- Ends the stroke of a spring-loaded plastic slider in a hose retractor, before its two springs close up.
- Datum: the top of a 3 mm steel floor, and the slider's centre line.
- The slider's front face is upright, from 0.2 to 42 mm above the floor. Between two spring pockets it has a solid web 28 mm wide, on the centre line.
- The springs run along both sides. When they bow, their coils come within 11.9 mm of the centre line.
- A sheave passes over the spot, 43 mm above the floor.
- The hose lies in a U, so any pull on it above 76 N arrives here doubled.
- 400 a year.

The coils leave 23.8 mm between them, and the slider offers a web of 28 mm. A round post of 20 mm fits both: it stays 1.9 mm clear of a bowed spring and strikes only solid plastic.

Being round, it needs no alignment when it is screwed down, and has no edge for a coil to catch on. It is a piece of C45 bar, sawn to 32 mm. That height meets three quarters of the slider's face and passes 11 mm under the sheave.

One M8 screw comes up through the floor into a thread 20 mm deep. So nothing stands on top. The screw is undone from below, but the post is too thick for the screw's hole and lifts out upward, with the hood off. Oil is enough against rust under the retractor's hood.

The part in CadQuery (millimetres):

```python
"""Slider stop."""

import math
import cadquery as cq

PITCH = 1.25

SLIDER_STOP_D = 20
SLIDER_STOP_HIGH = 32

# screw: M8 tapped blind from below, 20 deep
r, deep = 8 / 2, 20
point = math.tan(math.radians(20))
core, floor = r - PITCH / 2, deep + 2 * PITCH
screw = (
    cq.Workplane("XZ")
    .polyline([(0, 0), (r, 0), (r, deep), (core, deep), (core, floor), (0, floor + core * point)])
    .close()
    .revolve(360, (0, 0), (0, 1))
)

stop = cq.Workplane("XY").circle(SLIDER_STOP_D / 2).extrude(SLIDER_STOP_HIGH).cut(screw)

result = stop
```
